A quill that slides in a cast aluminium body must not turn. Design the key that stops it.

Heights are from the quill's axis. The key sits on a steel yoke, 36 mm long in the direction of travel, in a seat 14 mm wide at height 31. The seat has a cross groove in its middle, 8 mm wide and 3 mm deep, and two M4 threads 18 mm apart along the travel. The body's slot is 14 mm wide, with walls from about 37.4 to 51 mm and round ends. A steel flag for the switches lies on top of the key, and its underside must be at 46 mm.

The twist is up to 42 N·m. Travel is 100 mm at 250 mm/s, all day. If the stops fail, the key strikes the slot's end. 300 a year.

Twist is the working load: 42 N·m at about 42 mm radius is 1.0 kN. The straight flanks are 22 mm long and 8.6 mm of their height bears in the slot, which gives 5 MPa.

Phosphor bronze is chosen because it slides on aluminium with less galling than steel. The key is milled from flat bar, with both flanks in one set-up so they stay parallel. It is 13.94 mm wide, for 0.06 mm of play in the slot.

Its length uses the yoke's full 36 mm. The round ends match the slot's, so a blow there spreads over the curve. A tenon under the key, 7.94 mm wide and 2.5 mm deep, passes that blow to the yoke instead of bending the two M4 screws. The height of 15 mm sets the flag, and the same screws clamp it.

The model, in FreeCAD:

```python
"""Guide key. Its x runs along the travel; z = 0 is the yoke's seat, 31 mm above the quill's axis."""

import FreeCAD as App
import Part
from FreeCAD import Vector

CLEARANCE = {4: 4.5, 5: 5.5, 6: 6.6, 8: 9}
YOKE_T = 36
KEY_W, KEY_PLAY, KEY_SEAT_H, KEY_TOP_H, KEY_SCREW_PITCH = 14, 0.06, 31, 46, 18
TENON_W = 8
TENON_H = 2.5

height = KEY_TOP_H - KEY_SEAT_H
width = KEY_W - KEY_PLAY
r = width / 2
x = YOKE_T / 2 - r

slot = Part.Wire([
    Part.LineSegment(Vector(-x, -r, 0), Vector(x, -r, 0)).toShape(),
    Part.Arc(Vector(x, -r, 0), Vector(x + r, 0, 0), Vector(x, r, 0)).toShape(),
    Part.LineSegment(Vector(x, r, 0), Vector(-x, r, 0)).toShape(),
    Part.Arc(Vector(-x, r, 0), Vector(-x - r, 0, 0), Vector(-x, -r, 0)).toShape(),
])
key = Part.Face(slot).extrude(Vector(0, 0, height))

tenon_w = TENON_W - KEY_PLAY
tenon = Part.makeBox(tenon_w, width, TENON_H, Vector(-tenon_w / 2, -width / 2, -TENON_H))
key = key.fuse(tenon).removeSplitter()

for hx in (-KEY_SCREW_PITCH / 2, KEY_SCREW_PITCH / 2):
    key = key.cut(Part.makeCylinder(CLEARANCE[4] / 2, height + 2, Vector(hx, 0, -1)))

result = key
Part.show(result)
```
